Cover the top and the rear end of a drum skid. Take x from the skid's middle, y rearward from the cabinet's front and z from the floor.

The two side rails have their centrelines at x = ±388 and their tops at z = 214. The side panels' flanges reach in to ±388, and their inner faces are at ±408. The frame ends at y = 1,512. The cover starts behind the cabinet at y = 410 and hangs to about z = 70 at the rear.

These must come through:
- two 40 mm square legs at x = −115 and 65, y = 495
- two seat plates, 116 wide, from 53 mm before to 16 mm behind (28, 976) and (−45, 1,482)
- two M6 screws at x = 330, y = 976 and 1,482, which hold the decks to nuts in the cross rails under the cover

Drum decks stand on top, only over the side rails and over cross rails at y = 628, 1,020 and 1,482. Each drum with its pump weighs up to 1,000 N. The whole machine has a weight limit. 40 a year.

Top and rear end are one 2 mm DC01 sheet with a single fold, so no seam runs along the rear edge. It is welded to the side rails and coated with the frame.

The top is 775 mm wide and leaves 0.5 mm to each flange. Below the fold the rear face widens to 815 mm and closes the gap between the side panels.

The drums' load passes from deck edge to rail, so the sheet matters only along the rails. Between them I cut two windows, 724 by 285 and 724 by 410 mm. That saves 0.503 m² × 2 mm × 7,850 kg/m³ = 7.9 kg, and the decks hide the holes.

The legs come up through one notch with 10 mm to spare on each side. The seat plates have 3 mm all round, enough for a welded frame's error; their openings run into the windows.

The model, in CadQuery:

```python
"""Skid top."""

import cadquery as cq

HALF, DEPTH, SKID_END = 410, 410, 1514
SKIN, BEND = 2, 3
HEM_Z = 70
SKID_TOP = 216
TUBE = 40
RAIL_X = HALF - SKIN - TUBE / 2
SPAN = 2 * RAIL_X - TUBE
LEG_X = (-115, 65)
LEG_Y = 495
POSTS = [(28, 976), (-45, 1482)]
POST_SEAT = (-58, 58, -53, 16)
DECK_SCREW_X = 330
SKID_WINDOWS = [(655, 940), (1045, 1455)]


def opening(x0, x1, y0, y1, r):
    """A cutter through the top sheet, with corners of radius r."""
    return (
        cq.Workplane("XY", origin=(x0, y0, SKID_TOP - SKIN))
        .box(x1 - x0, y1 - y0, SKIN, centered=False)
        .edges("|Z")
        .fillet(r)
    )


top = (
    cq.Workplane("YZ")
    .moveTo(SKID_END, HEM_Z)
    .lineTo(SKID_END, SKID_TOP - SKIN - BEND)
    .tangentArcPoint((-SKIN - BEND, SKIN + BEND))
    .lineTo(DEPTH + 2, SKID_TOP)
    .lineTo(DEPTH + 2, SKID_TOP - SKIN)
    .lineTo(SKID_END - SKIN - BEND, SKID_TOP - SKIN)
    .tangentArcPoint((BEND, -BEND))
    .lineTo(SKID_END - SKIN, HEM_Z)
    .close()
    .extrude(RAIL_X - 0.5, both=True)
)
top = top.union(
    cq.Workplane("XY", origin=(-HALF + SKIN + 0.5, SKID_END - SKIN, HEM_Z))
    .box(2 * (HALF - SKIN - 0.5), SKIN, SKID_TOP - BEND - SKIN - 1 - HEM_Z, centered=False)
)
top = top.cut(opening(LEG_X[0] - 30, LEG_X[1] + 30, DEPTH - 10, LEG_Y + 30, 4))
for window in SKID_WINDOWS:  # under the decks
    top = top.cut(opening(6 - SPAN / 2, SPAN / 2 - 6, *window, 20))
for x, y in POSTS:
    top = top.cut(
        opening(x + POST_SEAT[0] - 3, x + POST_SEAT[1] + 3, y + POST_SEAT[2] - 3, y + POST_SEAT[3] + 3, 3)
    )
top = top.cut(
    cq.Workplane("XY", origin=(0, 0, SKID_TOP))
    .pushPoints([(DECK_SCREW_X, y) for x, y in POSTS])
    .circle(9 / 2)
    .extrude(-SKIN)
)

result = top
```
